This panel closes the underside of a bomb-disposal robot's hull, 400 mm wide and 648 mm long, and comes down in the workshop with the electronics on it. Measured from the middle of the front edge (x across, y back), M4 threads wait in the walls above at x ±196, y 73, 178, 248, 318, 388, 453, 548 and 598, and at x ±182, y 17 and 631; M3 threads at x ±30, ±90 and ±150, y 3 and 645. Inside it carries rubber mounts (M4) at x ±42, y 91 and 403, two battery ribs held by M5 screws at x ±140, y 458 and 568, and a video encoder with M3 screws at x ±48, y 44. The battery weighs 7.5 kg. The walls end 118 mm above ground, and 100 mm must stay clear in rain and mud. Sixty are needed a year.

The panel has to close the hull, carry the equipment and cost little ground clearance. A flat 3 mm sheet of 5052 does this: with 2.75 mm screw heads below it, 112 mm stay clear. The battery's ribs spread its weight across the sheet. A dry joint would let rain in, so the sheet is bedded on non-setting sealant, with some under the heads of the screws for mounts and ribs. The encoder's two threads go right through as well, and thread locker on their screws seals them.

Laser cutting gives the outline and most holes without tooling. All fixings that pass through have clearance holes, 4.5 mm for M4, 3.4 for M3 and 5.5 for M5, so the panel comes down once the screws into the walls are out. The battery is drawn out to the rear first: its handle stands in the rear wall's window, and would catch on the sill after 26 mm. Only the encoder's two holes are tapped, because it stays on the panel.

The end rows sit over 6 mm walls, 3 mm from the edge. That leaves 1.3 mm of metal outside each hole, so these are drilled after cutting, away from the laser's heat. Powder coating protects the sheet against mud and stones.

CAD program (build123d, mm):

```python
"""Floor. In the workshop it comes down with the electronics, and lays open the motors and chains.

y = 0 lies 128 behind the front edge, so the brief's y is the program's plus 128; z = 0 is the underside."""

from build123d import *

SIDES = (1, -1)
CLEAR = {3: 3.4, 4: 4.5, 5: 5.5, 6: 6.6, 8: 9, 10: 11}  # clearance holes
HALF, NOSE, TAIL = 200, -128, 520
SKIN = 3
SIDE_T = 8
END_T = 6
EDGE = HALF - SIDE_T / 2
BLOCK_T = 22
BLOCK_Y = (NOSE + END_T + BLOCK_T / 2, TAIL - END_T - BLOCK_T / 2)
STRIP_X = 182
WALL_SCREWS = (-150, -90, -30, 30, 90, 150)
FLOOR_Y = (-55, 50, 120, 190, 260, 325, 420, 470)
FLOOR_SCREWS = [(s * EDGE, y) for s in SIDES for y in FLOOR_Y] + [(s * STRIP_X, y) for s in SIDES for y in BLOCK_Y]
FLOOR_END_SCREWS = [(x, y) for x in WALL_SCREWS for y in (NOSE + END_T / 2, TAIL - END_T / 2)]  # into the edges of nose and rear plate
STRAP_Y = (330, 440)
STRAP_SCREW = 140
STRAP_SCREWS = [(s * STRAP_SCREW, y) for s in SIDES for y in STRAP_Y]
BUFFERS = [(s * 42, y) for s in SIDES for y in (-37, 275)]
ENCODER_AT = (0, -84)
CASE_HOLES = [(-48, 0), (48, 0)]


def shifted(points, by):
    return [(p[0] + by[0], p[1] + by[1]) for p in points]


def through(d, points):
    with Locations(*[tuple(p) for p in points]):
        Cylinder(d / 2, 400, mode=Mode.SUBTRACT)


def box(x0, x1, y0, y1, z0, z1, mode=Mode.ADD):
    with Locations(((x0 + x1) / 2, (y0 + y1) / 2, (z0 + z1) / 2)):
        return Box(abs(x1 - x0), abs(y1 - y0), abs(z1 - z0), mode=mode)


with BuildPart() as floor:
    box(-HALF, HALF, NOSE, TAIL, 0, SKIN)
    through(CLEAR[4], FLOOR_SCREWS + BUFFERS)
    through(CLEAR[3], FLOOR_END_SCREWS)
    through(CLEAR[5], STRAP_SCREWS)
    through(3, shifted(CASE_HOLES, ENCODER_AT))

result = floor.part
```
